- Expands liquid R508B from about 17 bar into a chiller's evaporator, near -88 °C. Its resistance will be trimmed on the first machine.
- Datum: the seat in the drier's outlet, which opens to the right and takes 2.4 mm tube.
- The evaporator's nozzle is 50 mm forward, 9.5 mm right and 151 mm up. It opens upward.
- The evaporator stands in a foam box. The box's right face is 52 mm right of the datum, from 21 to 154 mm forward and up to 440 mm up. The tube enters through this face, 50 mm forward and 431 mm up.
- The box stands on a wider foam box, whose top is 19 mm below the datum and whose right face is 66.5 mm right of it. The tube passes outside that face.
- Beside the upper box's right face, from 100 mm up, other lines' insulation leaves 21 mm of depth.
- Inside, a lane 15 mm wide lies behind the evaporator, from 40 to 55 mm forward. A 17 mm stub crosses it 9.5 mm right and 384 mm up.
- 150 a year.

Drier and nozzle are 160 mm apart, but a throttle of 1.6 mm bore needs far more length than that. I estimate 2.0 m, to be trimmed on the first machine.

About half of it is stored in two flat coils on the foam box's right face, one above the other. Each has two turns and is 78 mm across, which fits the face's 133 mm. Four turns in a single coil at the same 4.8 mm pitch would stand 22 mm off the wall and touch the neighbouring insulation; two turns stay within about 12 mm.

From the upper coil the tube enters the box and drops behind the evaporator to the nozzle. On the way it keeps 6 mm to the side of the stub.

The material is 304 stainless tube, 2.4 x 0.4 mm. It stays tough at -88 °C and can be silver-brazed at both ends. The coils' corners have a 35 mm radius, so they are nearly round and the bore stays open.

CAD program (FreeCAD, mm):

```python
"""Low capillary."""

import math
import FreeCAD as App
import Part
from FreeCAD import Vector

FOAM_T = 19
COLD_Y = (0, 157)
COLD_TOP = 756
COLD_MID = sum(COLD_Y) / 2
COIL_BOX_TOP = 278
COLD_Z = (COIL_BOX_TOP + FOAM_T, COLD_TOP)
EVAP_Y = (COLD_MID - 36, COLD_MID + 36)
EVAP_Z = (457, 700)
NOZZLE = Vector(-232, EVAP_Y[1], EVAP_Z[0] + 10)
LOW_DRIER_SEAT = 39
DRIER_FOAM_D = 38
LOW_DRIER = Vector(-282, 66, COLD_Z[0] + DRIER_FOAM_D / 2)
METERING_TUBE = (2.4, 0.4, 6)


def hank(x, y, z, half_x, half_z, lead, corners, r):
    """Corners of a flat coil about an axis along y, from the upper rear corner downward."""
    signs = [(-1, 1), (-1, -1), (1, -1), (1, 1)]
    return [(x + signs[k % 4][0] * half_x, y + lead * k / 4, z + signs[k % 4][1] * half_z, r) for k in range(corners)]


CAPILLARY_Y, CAPILLARY_ENTRY = COLD_Y[1] + 1.5, (NOZZLE.x, 747)
LOW_CAPILLARY = [tuple(LOW_DRIER + Vector(0, LOW_DRIER_SEAT, 0)), (LOW_DRIER.x, 182, LOW_DRIER.z, 15), (-224, 183, 266, 20), (-138, CAPILLARY_Y, 412, 30),
                 *hank(-180, CAPILLARY_Y - 3.6, 474, 38, 38, 4.8, 11, 35)[3:], (-142, 168, 500, 30), (-242, 163, 570, 20), (-194, CAPILLARY_Y, 646, 25), (-213, CAPILLARY_Y, 690, 30),
                 *hank(-175, CAPILLARY_Y + 9.6, 704, 38, 38, -4.8, 9, 35)[:0:-1], (-213, 168, CAPILLARY_ENTRY[1]), (NOZZLE.x, 168, CAPILLARY_ENTRY[1]),
                 (NOZZLE.x, 130, CAPILLARY_ENTRY[1]), (NOZZLE.x, 130, 540, 30), (NOZZLE.x, NOZZLE.y, 500, 30), tuple(NOZZLE)]


def centre_line(points, radius):
    """Straights and tangent arcs through the corners."""
    corners, edges = [Vector(*p[:3]) for p in points], []
    last = corners[0]
    for before, corner, after, given in zip(corners, corners[1:], corners[2:], points[1:]):
        r = (*given, radius)[3]
        back, on = (before - corner).normalize(), (after - corner).normalize()
        half = back.getAngle(on) / 2
        start, end = corner + back * (r / math.tan(half)), corner + on * (r / math.tan(half))
        middle = corner + (back + on).normalize() * (r / math.sin(half) - r)
        edges += [Part.LineSegment(last, start).toShape(), Part.Arc(start, middle, end).toShape()]
        last = end
    return [*edges, Part.LineSegment(last, corners[-1]).toShape()]


def swept(edges, d):
    """A round rod along the edges."""
    first = edges[0]
    section = Part.makeCircle(d / 2, first.valueAt(first.FirstParameter), first.tangentAt(first.FirstParameter))
    return Part.Wire(edges).makePipeShell([Part.Wire([section])], True, False)


def from_start(points):
    """The same line with its first point at the origin."""
    return [(*(Vector(*p[:3]) - Vector(*points[0][:3])), *p[3:]) for p in points]


points = LOW_CAPILLARY
stock = METERING_TUBE

d, wall, radius = stock
edges = centre_line(from_start(points), radius)
tube = swept(edges, d).cut(swept(edges, d - 2 * wall))

result = tube
Part.show(result)
```
